Chips and coolant can reach a carriage's balls from below, through the long gap on each side of the rail. Close that gap with a piece that is pushed in by hand from underneath, as the last step of assembly.

Sizes in mm; x from the rail's centre, z from the carriage's underside.
- Ball retainer, in the middle 49.9 of the length: a groove from x 8.45 to 9.45, roof at z 2.5. Its inner wall ends at z 1.4.
- End caps: grooves from x 8.4 to 9.5, up to z 2.6. Their inner walls end at z 1.7. A ledge at z 1.1 stands 0.3 out from the outer wall.
- End seals: 70.9 apart, closing both ends.
- Rail: its 45° flare passes through x 8.7 at z 0.2 and slides along the piece.
- Nothing may hang below z 0.
- Oil, grease and coolant mist, -10 to 80 °C.
- Two per carriage, 400,000 a year.

One constant section does the whole job, so the seal is extruded in nitrile rubber, which stands oil, and cut to 70.9 mm to meet both end seals.

Its rib is 1.25 mm wide in a 1.0 mm groove, so it is squeezed by 20% and grips along the retainer. In the caps the rib's heel, at z 1.2, snaps over the ledge and rests 0.1 mm above it; that stops the ends from dropping out. Chamfers of 0.3 mm on the rib's top help it find the grooves.

Below the rib hangs a lip, 0.65 mm thick at the root and 0.4 mm at the tip, so that it bends near its end. It stops at z 0.2, inside the height limit. There its inner edge, at x 8.2 as extruded, overlaps the rail's flare by 0.5 mm. In the retainer's groove the rib's inner face is pressed outward to x 8.45 and takes the lip with it, so about 0.25 mm of overlap is left. The rail bends the lip outward by that much and keeps it in contact.

The model, in CadQuery:

```python
"""Bottom seal."""

import cadquery as cq

BODY_L = 50.5
CHANNEL_X = 10.4
LEAD_IN = 0.3  # chamfers on the rib's top
CAP_L = 10.2
PLAY = 0.1
TONGUE_W = 0.95
GROOVE_Z = 2.5
RIB_W = 1.25
SKIRT_Z, SKIRT_TIP, SKIRT_ROOT = 0.2, 0.4, 0.65  # its lip hangs down onto the rail's flare, which bends it outward
BARB_Z = 1.1
BOTTOM_SEAL_L = BODY_L + 2 * CAP_L  # from end seal to end seal
TONGUE_X = CHANNEL_X - TONGUE_W


def bottom_seal_section():
    """Rib in the grooves of retainer and caps, pointed to find them, and the lip under it."""
    inner, heel, shoulder = TONGUE_X - RIB_W, BARB_Z + PLAY, GROOVE_Z - LEAD_IN
    return [(TONGUE_X, heel), (TONGUE_X, shoulder), (TONGUE_X - LEAD_IN, GROOVE_Z), (inner + LEAD_IN, GROOVE_Z), (inner, shoulder),
            (inner, SKIRT_Z), (inner + SKIRT_TIP, SKIRT_Z), (inner + SKIRT_ROOT, heel)]


result = cq.Workplane("XZ").polyline(bottom_seal_section()).close().extrude(BOTTOM_SEAL_L / 2, both=True)
```
